A hollow reducer's input shaft needs a belt wheel that turns at 2000 rpm and passes on 1 N m, driven at 1.5 to 1 by a 24-tooth pulley through an HTD 5M belt 9 mm wide. Taking the shaft's end face as datum, the shaft is 30 mm outside and 21 mm inside with six M3 threads, 6 mm deep, on a 25.5 mm circle; the reducer's housing lies 5 mm below; the belt runs from 0.5 to 9.5 mm above; and a separate 13 mm sleeve, which turns only at the output's slow speed, passes through the middle. The belt is dropped on from above after the wheel is fixed, and the small pulley guides only its upper edge; 150 wheels a year.

The ratio gives 36 teeth. I turn the wheel from 6061-T6 bar and mill the teeth.

It centres on the outside of the shaft with a 30 mm skirt 3 mm deep, which stays 2 mm above the housing. Six M3 screws clamp a 7 mm web to the shaft's end, so no key is needed. With M3 × 12 screws, 5 mm of thread engages. Their heads lie in a recess 33 mm wide and 3.5 mm deep, below the top of the wheel.

The bore is 18 mm. It leaves 2.5 mm round the sleeve and 2 mm of metal inside the screw holes.

The belt comes from above, so the only flange is at the bottom, 2.2 mm higher than the teeth. The upper end is open with a 0.5 mm lead-in. The toothed length is 10.2 mm.

CAD program (CadQuery, mm):

```python
"""C wheel."""

import math
import cadquery as cq

LEAD_IN = 0.5
CLEAR = {3: 3.4, 4: 4.5, 5: 5.5, 6: 6.6, 8: 9}

BELT_PITCH = 5
BELT_CORD = 0.57
TOOTH_R, TOOTH_SINK, RIM = 1.6, 0.55, 2.2  # groove radius, depth of its centre, height of a pulley's flange
C_WHEEL = dict(teeth=36, low=-3, high=10.5, flange=3.3, seat=30, bore=18, room=33, room_h=3.5)

w = C_WHEEL
r = w["teeth"] * BELT_PITCH / math.tau - BELT_CORD
flange_top = w["low"] + w["flange"]

pulley = (
    cq.Workplane("XZ")
    .polyline([
        (r - LEAD_IN, w["high"]),
        (r, w["high"] - LEAD_IN),
        (r, flange_top),
        (r + RIM, flange_top),
        (r + RIM, w["low"]),
        (w["seat"] / 2 + LEAD_IN, w["low"]),
        (w["seat"] / 2, w["low"] + LEAD_IN),
        (w["seat"] / 2, 0),
        (w["bore"] / 2, 0),
        # a room for the screw heads on top
        (w["bore"] / 2, w["high"] - w["room_h"]),
        (w["room"] / 2, w["high"] - w["room_h"]),
        (w["room"] / 2, w["high"]),
    ])
    .close()
    .revolve(360, (0, 0, 0), (0, 1, 0))
)

# The grooves of an HTD 5M pulley; they stop at its flange.
tooth_gaps = (
    cq.Workplane("XY", origin=(0, 0, flange_top))
    .polarArray(r - TOOTH_SINK + TOOTH_R, 0, 360, w["teeth"])
    .slot2D(4 * TOOTH_R, 2 * TOOTH_R)
    .extrude(w["high"] - w["low"])
)

screw_holes = (
    cq.Workplane("XY")
    .polarArray(12.75, 0, 360, 6)
    .circle(CLEAR[3] / 2)
    .extrude(w["high"])
)

result = pulley.cut(tooth_gaps).cut(screw_holes)
```
